A flat bench stands at its front on a single leg, and this is the upright of that leg. It fills the 306 mm between a flange above (142 x 75 mm, long side along the bench) and a 150 mm square foot plate below, both centred on it.

It takes up to 4,250 N downwards, which may act 40 mm off its axis sideways when the floor is uneven. The lifter's feet stand on either side, so keep it narrow across the bench.

A hollow handle, 28 mm outside and 22 mm inside, joins its front face with its axis 65 mm below the upper end. The handle's other end is closed, so its air can only escape through your part, whose own outlet is a 10 mm hole in the middle of the flange. The joined leg is heated when it is finished. Yearly need: 4,000.

Steel tube of 75 x 50 x 3 mm, cut square to 306 mm, does this job with a lot in hand. Direct load gives 4,250 / 701 = 6 MPa. The 40 mm offset adds 170,000 / 11,350 = 15 MPa, so the total is about 21 MPa against a yield of 235.

The 75 mm side runs along the bench. The 50 mm side faces across it, which leaves the room to the lifter's feet. The 3 mm wall welds readily to the plates at both ends and to the handle.

One 10 mm hole goes through the front wall only, 65 mm from the upper end. It sits inside the handle's 22 mm bore, so the weld hides it, and it lets hot air out of the handle into the post and on through the flange. The tube needs a saw cut and one drilled hole before welding and powder coating.

CAD program (OpenSCAD, mm):

```openscad
/*
Front post, drawn upside down: its upper end lies on z = 0, z runs down to the foot plate, and +x is the front.
*/

$fn = 96;

TUBE = 75;
TUBE_FLAT = 50;
WALL = 3;
TUBE_R = 4;
PLATE = 6;
HEIGHT = 377;  // from the floor to the top of the bench's beam, which lies on the flange and is TUBE_FLAT deep
VENT = 10;  // vents the closed tubes while they are welded
HANDLE_AT = 65;
FOOT_SOLE = 9;
POST_X = -TUBE_FLAT - PLATE;
FRONT_POST_L = HEIGHT + POST_X - FOOT_SOLE - PLATE;
EPS = 0.1;

module rounded_rect(w, h, r) {
    offset(r = r)
        square([w - 2 * r, h - 2 * r], center = true);
}

module tube(w, h, length) {
    linear_extrude(height = length)
        difference() {
            rounded_rect(w, h, TUBE_R);
            rounded_rect(w - 2 * WALL, h - 2 * WALL, TUBE_R - WALL);
        }
}

module vent() {
    translate([TUBE / 2 - 2 * WALL, 0, HANDLE_AT])
        rotate([0, 90, 0])
            cylinder(d = VENT, h = 2 * WALL + EPS);
}

module post() {
    difference() {
        tube(TUBE, TUBE_FLAT, FRONT_POST_L);
        vent();  // under the handle
    }
}

post();
```
